- Closes the battery bay in the belly of a toy quadcopter. x runs forward from mid-body, z up from the ground.
- Opening: 30.4 mm wide, from the tail to x = 21.5, flush with the belly at z = 13. At the tail it turns up to the bay's roof at z = 23 and follows the body's slope.
- A soft cell lies above, its underside at z = 14.3; it needs air.
- The door comes off by sliding 5 mm rearward, then dropping. Each side of the opening has two gates 8.5 mm long, starting at x = -48.5 and -7.5. In front of them are ledges with their tops at z = 14 and room out to y = ±17.
- The roof has a ridge 0.45 mm high at x = -57.2.
- An M1.6 brass insert faces down at (-56.5, -11.5), z = 18.6. Its screw is 6 mm long, with a 1.1 mm neck and 2.3 mm of thread at the end, and must never leave the door.
- 150,000 a year.

The cell leaves 1.3 mm above the belly's face, so the door is a 1.2 mm ABS plate, moulded, 30 mm wide for 0.2 mm of play a side. Four lugs, 5.6 mm long and 1.1 thick, rise through the gates and slide over the ledges with 0.2 mm under them.

During the slide a thumb presses on the tail end while the lugs are still in their gates. Two ribs behind the upturned flap therefore run 0.15 mm under the bay's roof and take that push. Each is notched for the ridge, so the door clicks shut before the screw goes in.

The screw passes a 1.4 mm hole. Its neck runs free there, but the 1.6 mm thread can't fall back after it has been driven through once. A hollow boss reaches up to the insert and houses the thread when it is undone. With the belly up, a screw without a spring would fall in as far as its head and stand 2.4 mm out of the boss, where it would hit the insert's boss and stop the door from sliding shut. A conical spring under the head therefore pushes the undone screw out by 2.6 mm, until its thread meets the rim of the 1.4 mm hole and its tip lies 0.2 mm inside the boss. The spring has 3.5 turns of 0.15 mm spring steel wire, is 3.5 mm long when free, and widens from 1.7 mm inside at the head to 3.2 mm outside at the seat. With the screw out it still presses with about 0.08 N, and the screw weighs only 0.12 g. It goes on the screw before that is first driven. When the screw is tight the turns nest flat, and 2.25 mm of thread sits in the insert. Thirty slots and ninety 1.2 mm holes let air to the cell, and shallow grooves give the thumb a grip.

The part in CadQuery (millimetres):

```python
"""Battery door."""

import math
import cadquery as cq

WALL = 1.0
DRAFT = 1.0
ROUND = WALL / 2  # of the inside corners
PLAY = 0.15
SEAM = 24  # where the upper and lower halves of the body meet
PLAN = [(-61.7, 17.3), (-56.5, 21.6), (17.3, 22.2), (29, 31.8), (65.2, 26.2), (70.8, 17)]
TAIL_BOW, SHOULDER_BOW, NOSE_BOW = 2.4, 1.9, 1.2
LOWER_LEAN = [(15.6, (2.4, 0.8, 0.25, 0.25, 0.25, 0.25, 0.25)), (12, (4.4, 3.2, 3, 3.2, 3.6, 3.2, 3.2))]
BELLY = 13
BIG = dict(clear=1.9, pilot=1.25, head=3.6, boss=3.6)
BAY_HALF, BAY_FRONT, BAY_ROOF = 13.7, 21.5, 23  # 8.8 high, so that the cell can swell by a tenth
DOOR_HALF = 15
DOOR_T = 1.2
DOOR_TOP = 22.7
LUG_GATES = (-48.5, -7.5)
LUG_X = (7.6, 13.2)
LUG_T = 1.1
LUG_END_Y = 16.7
RUNNER_Y, RUNNER_END, CLICK_X, CLICK_H = 3.5, -55, -57.2, 0.45
DOOR_SCREW, DOOR_SEAT = (-56.5, -11.5), 15  # a conical spring on the seat pushes the undone screw out
CAPTIVE = dict(d=1.6, pitch=0.35, length=6, thread=2.3, neck=1.1, keeper=1.4)  # M1.6; its thread can't fall back through the door's keeper hole
INSERT_Z = 18.6
GRILLE_X, GRILLE_PITCH = (-48.8, 6.3), 2.9
GRILLE_SLOT_PITCH, GRILLE_HOLE_PITCH, GRIP_GROOVES = 5.4, 3.6, (-52.4, -54.4)


def lean(height, angle=DRAFT):
    return abs(height) * math.tan(math.radians(angle))


def peg(x, y, root, tip, d, draft=0.6, lead=0.0):
    """A round post or core pin, d across at its tip and drafted toward its root; lead chamfers a post's tip."""
    r, wide, way = d / 2, d / 2 + lean(tip - root, draft), math.copysign(1, tip - root)
    end = [(r, tip - way * lead), (r - lead, tip)] if lead else [(r, tip)]
    return (
        cq.Workplane("XZ")
        .polyline([(0, root), (wide, root), *end, (0, tip)])
        .close()
        .revolve(360, (0, 0, 0), (0, 1, 0))
        .translate((x, y, 0))
    )


def block(x0, x1, y0, y1, root, tip, angle=DRAFT):
    """A rib or pocket with these sides at its tip, drafted toward its root."""
    grow = 2 * lean(tip - root, angle)
    return (
        cq.Workplane("XY", origin=((x0 + x1) / 2, (y0 + y1) / 2, root))
        .rect(x1 - x0 + grow, y1 - y0 + grow)
        .extrude(tip - root, taper=angle)
    )


def side_cut(points, half):
    """An outline in x and z, run across the product."""
    return cq.Workplane("XZ").polyline(points).close().extrude(half, both=True)


def plan(z, insets):
    """The body's outline at a height, with each of its sides moved in."""
    ring = [cq.Vector(x, y) for x, y in [(PLAN[0][0], -PLAN[0][1]), *PLAN, (PLAN[-1][0], -PLAN[-1][1])]]
    inward = [cq.Vector((b - a).y, -(b - a).x).normalized() for a, b in zip(ring, ring[1:])]
    p = []
    for corner, m, n, i, j in zip(ring[1:], inward, inward[1:], insets, insets[1:]):
        turn = m.cross(n).z
        p.append((corner.x + (i * n.y - j * m.y) / turn, corner.y + (j * m.x - i * n.x) / turn))
    q = [(x, -y) for x, y in p]
    return (
        cq.Workplane("XY", origin=(0, 0, z))
        .moveTo(*q[0])
        .sagittaArc(p[0], TAIL_BOW)
        .lineTo(*p[1])
        .lineTo(*p[2])
        .lineTo(*p[3])
        .sagittaArc(p[4], SHOULDER_BOW)
        .lineTo(*p[5])
        .sagittaArc(q[5], NOSE_BOW)
        .lineTo(*q[4])
        .sagittaArc(q[3], SHOULDER_BOW)
        .lineTo(*q[2])
        .lineTo(*q[1])
        .close()
        .val()
    )


def flanks(wall=0.0):
    """The body's leaning sides below the seam; with wall, the room inside them."""
    (knee, first), (end, last) = LOWER_LEAN
    rise, rest = abs(knee - SEAM), abs(end - knee)
    thick = [wall * math.hypot(1, i / rise) for i in first]
    levels = [
        plan(SEAM + wall, [t - wall * i / rise for t, i in zip(thick, first)]),
        plan(knee + 0.4 * wall, [i + t - 0.4 * wall * i / rise for t, i in zip(thick, first)]),
        plan(end, [j + wall * math.hypot(1, (j - i) / rest) for i, j in zip(first, last)]),
    ]
    return cq.Workplane(obj=cq.Solid.makeLoft(levels, True))


def door_click(x, z):
    """The shape of the ridge under the bay's roof, which cuts the runners' notches and lead-ins; the runners overlap the ridge by 0.3 as they click over it."""
    return side_cut([(x - 0.9, z + 0.3), (x - 0.9, z), (x - 0.15, z - CLICK_H), (x + 0.15, z - CLICK_H), (x + 0.9, z), (x + 0.9, z + 0.3)], RUNNER_Y + 1)


def door_lugs():
    top = BELLY + DOOR_T
    rear, front = [block(x + LUG_X[0], x + LUG_X[1], BAY_HALF - 0.1, LUG_END_Y, top, top + LUG_T, 0) for x in LUG_GATES]
    return rear.union(front).mirror("XZ", union=True)


def door_runners():
    """Two ribs behind the flap that slide on the bay's roof, and bear the thumb while the lugs are in their gates."""
    runner = block(-66, RUNNER_END, RUNNER_Y - WALL / 2, RUNNER_Y + WALL / 2, BELLY + DOOR_T / 2, BAY_ROOF - PLAY, 0.6)
    runner = runner.intersect(flanks(DOOR_T / 2))
    for x in (CLICK_X, RUNNER_END):  # the ridge's notch, and a lead-in
        runner = runner.cut(door_click(x, BAY_ROOF - 0.05))
    return runner.mirror("XZ", union=True)


def is_runner_root(edge):
    """Whether a runner meets the floor or the flap along this edge."""
    c = edge.Center()
    on_runner = abs(abs(c.y) - RUNNER_Y) < WALL and c.z < DOOR_TOP - 1
    return on_runner and (c.x < RUNNER_END or c.z < BELLY + DOOR_T + 0.1)


def make_battery_door():
    x0, x1 = GRILLE_X
    middle = (x0 + x1) / 2
    top = BELLY + DOOR_T

    room = (
        flanks(DOOR_T)
        .intersect(block(-70, 30, -20, 20, top, SEAM, 0))
        .faces("<Z")
        .edges("<X")
        .fillet(2 * ROUND)
    )
    outline = block(-70, BAY_FRONT - 0.2, -DOOR_HALF, DOOR_HALF, BELLY, top, 0).union(
        block(-70, -50, -DOOR_HALF + 0.15, DOOR_HALF - 0.15, top, DOOR_TOP)
    )
    door = flanks().cut(room).intersect(outline).union(door_runners())
    door = door.edges().filter(is_runner_root).fillet(ROUND)
    door = door.union(door_lugs())

    seat = peg(*DOOR_SCREW, top - 0.2, DOOR_SEAT + 1.2, 5.3).intersect(block(-70, 0, -BAY_HALF + 0.15, 0, 0, SEAM, 0))
    door = (
        door.union(seat)
        .union(peg(*DOOR_SCREW, DOOR_SEAT, INSERT_Z, 3.9, lead=0.3))  # houses the screw's thread when it is undone
        .cut(peg(*DOOR_SCREW, BELLY - 1, DOOR_SEAT, BIG["head"] - 0.1))
        .cut(peg(*DOOR_SCREW, BELLY, SEAM, CAPTIVE["keeper"], 0))
        .cut(peg(*DOOR_SCREW, SEAM, DOOR_SEAT + 1.1, BIG["clear"], 0))
    )

    # grille: long holes in three rows, round ones in six
    grille = cq.Workplane("XY", origin=(middle, 0, BELLY))
    slots = grille.rarray(GRILLE_SLOT_PITCH, 2 * GRILLE_PITCH, 10, 3).slot2D(3, 1.5).extrude(DOOR_T)
    holes = (
        grille.pushPoints([(i * GRILLE_HOLE_PITCH, row * GRILLE_PITCH) for row in (-4, -3, -1, 1, 3, 4) for i in range(-7, 8)])
        .circle(0.6)
        .extrude(DOOR_T)
    )
    door = door.cut(slots).cut(holes)

    # grooves between the rows, and the thumb grip with its arrow
    grooves = grille.rarray(1, GRILLE_PITCH, 1, 10).rect(x1 - x0, 0.6).extrude(0.25)
    belly = cq.Workplane("XY", origin=(0, 0, BELLY))
    grip = belly.pushPoints([(x, 0) for x in GRIP_GROOVES]).rect(0.9, 11).extrude(0.25)
    arrow = belly.polyline([(-55.9, -5.5), (-55.9, 5.5), (-58.8, 0)]).close().extrude(0.25)
    return door.cut(grooves).cut(grip).cut(arrow)


result = make_battery_door()
```
